Cables leave a painting robot's turret through a round port and enter a flat tray bolted against it. The port needs a seal between the two metal faces.

Requirements, measured from the port's centre:
- The port is 40 mm in diameter in both pieces.
- The tray has a recess round it, 72 mm in diameter and 0.8 mm deep. Outside the recess, tray and turret touch metal to metal, and must go on doing so.
- Four M6 screws stand on a 56 mm circle at 45°, 135°, 225° and 315°. Two 6 mm pins stand on the same circle at 0° and 180°.
- Air inside at up to 0.06 MPa; solvent vapour outside.
- 300 a year.

The recess sets the squeeze: 1 mm FKM sheet in 0.8 mm of depth is pressed by a fifth, however hard the screws are tightened. FKM stands the hydrocarbons in paint solvents, such as xylene. Ketones and esters, such as acetone and butyl acetate, swell it, but only a little of their vapour gets past the closed metal faces. The air pressure inside doesn't help there, as the ring holds it back. Where paint is thinned with them, look at the ring whenever the tray is off, and renew it if it has swollen.

Rubber doesn't shrink in volume, so the ring must leave itself room. It is 68 mm outside and 44 mm inside, 2 mm clear of the recess wall and of the port's edge. Its 1,906 mm² spread to 2,380 mm² when squeezed, and the recess offers about 2,645 mm² round screws and pins. A ring that filled the recess would hold the metal faces apart.

All six holes are 6.6 mm, for screws and pins alike. They leave 2.7 mm of rubber on either side within the 12 mm band. The flat shape is simply cut out, with no mould to pay for.

CAD program (FreeCAD, mm):

```python
"""Bridge port gasket."""

import math
import FreeCAD as App
import Part
from FreeCAD import Vector

GASKET_SHEET = 1  # as cut
CLEARANCE = {2.5: 2.9, 3: 3.4, 4: 4.5, 5: 5.5, 6: 6.6, 8: 9}  # ISO 273 medium


def polar(radius, angle):
    return radius * math.cos(math.radians(angle)), radius * math.sin(math.radians(angle))


def ring(circle, count, start=0):
    return tuple(polar(circle / 2, start + 360 * k / count) for k in range(count))


def both_sides(*points):
    return tuple((side * x, y) for x, y in points for side in ((1, -1) if x else (1,)))


BRIDGE_LENGTH = 165
BRIDGE_PORT, BRIDGE_PORT_SEAT = 40, 72
BRIDGE_TRAY_SCREWS = ring(56, 4, 45)
BRIDGE_TRAY_SCREW_SIZE = 6
BRIDGE_DOWELS = both_sides((28, -BRIDGE_LENGTH))


def cut_plate(diameter, thickness, points, size, window):
    """A flat cover or its gasket."""
    plate = Part.makeCylinder(diameter / 2, thickness)
    cuts = [Part.makeCylinder(window / 2, thickness)]
    cuts += [Part.makeCylinder(CLEARANCE[size] / 2, thickness, Vector(x, y, 0)) for x, y in points]
    return plate.cut(cuts)


screws_and_dowels = (*BRIDGE_TRAY_SCREWS, *((x, 0) for x, _ in BRIDGE_DOWELS))

result = cut_plate(BRIDGE_PORT_SEAT - 4, GASKET_SHEET, screws_and_dowels, BRIDGE_TRAY_SCREW_SIZE, BRIDGE_PORT + 4)
Part.show(result)
```
